To charge its batteries, a mower drives an alternator by a section A V-belt from the engine's vertical crankshaft, at 3,600 rpm; the alternator's pulley has a 60 mm pitch diameter and should turn at about 7,000 rpm. The crankshaft is 25.4 mm with a 6.35 mm square key that stands 15.45 mm from its axis, and has a 35 mm shoulder above. The belt's mid-plane is 18 mm below that shoulder, and the cutter's hub presses up from 29 mm below it, clamping everything with one bolt. A guard's inner face stands 72.5 mm from the axis. The alternator takes up to 2.5 kW, in dust and damp; 500 a year.

The speeds ask for 7,000 / 3,600 × 60 = 117 mm. I take a pitch diameter of 118, which gives 7,080 rpm, with the 34° groove that section A uses at this size. The rim is then 124.6 mm across and clears the guard by 10.2 mm.

The pulley is also a spacer in the clamped stack. Its rim is 22 mm wide, 11 on each side of the belt's plane, so its lower face meets the cutter's hub. A 48 mm boss rises 7 mm above the rim to reach the shaft's shoulder.

It is turned from a sawn C45 slug, which bears the clamping without crushing. The bore is 25.44 mm, so that it still slides on after zinc plating. The keyway is broached to 15.6 mm from the axis, 0.15 clear of the key. At the key's own width of 6.35 mm, about 0.01 mm of zinc on each wall would leave it 0.02 too tight to slide on. I make it 6.40 mm wide before plating, which leaves 0.03 of play.

CAD program (CadQuery, mm):

```python
"""Engine pulley."""

import math
import cadquery as cq


def tan(degrees):
    return math.tan(math.radians(degrees))


CRANK_D = 25.4
CRANK_KEY = 6.35
CRANK_KEYWAY_W = CRANK_KEY + 0.05  # slides over the key once it is plated
CRANK_SHOULDER_Z = 250
CRANK_BORE = CRANK_D + 0.04  # hub and pulley slide on the crankshaft once they are plated
BELT_Z = 232
PULLEY_D = 118
CRANK_KEYWAY = CRANK_D / 2 + 2.9
PULLEY_W = 22


def turned(profile):
    """A round body about z from its half section, as (diameter, z)."""
    return (
        cq.Workplane("XZ")
        .polyline([(d / 2, z) for d, z in profile])
        .close()
        .revolve(360, (0, 0), (0, 1))
    )


def crank_keyway():
    """The keyway for the crankshaft's square key, to be cut."""
    return cq.Workplane("XY").box(8, CRANK_KEYWAY_W, 600).translate((CRANK_KEYWAY - 4, 0, 0))


def v_groove(pitch_d):
    """The rim of a pulley for section A, 34 degrees, about the belt's plane."""
    top, floor = pitch_d + 6.6, pitch_d - 17.4
    wide, narrow = 5.5 + 3.3 * tan(17), 5.5 - 8.7 * tan(17)
    return [(top, -PULLEY_W / 2), (top, -wide), (floor, -narrow), (floor, narrow), (top, wide), (top, PULLEY_W / 2)]


top, half = CRANK_SHOULDER_Z - BELT_Z, PULLEY_W / 2
pulley = turned([
    (CRANK_D + 1, -half),
    *v_groove(PULLEY_D),
    (48, half),
    (48, top),
    (CRANK_D + 1, top),
    (CRANK_BORE, top - 0.5),
    (CRANK_BORE, 0.5 - half),
]).cut(crank_keyway())

result = pulley
```
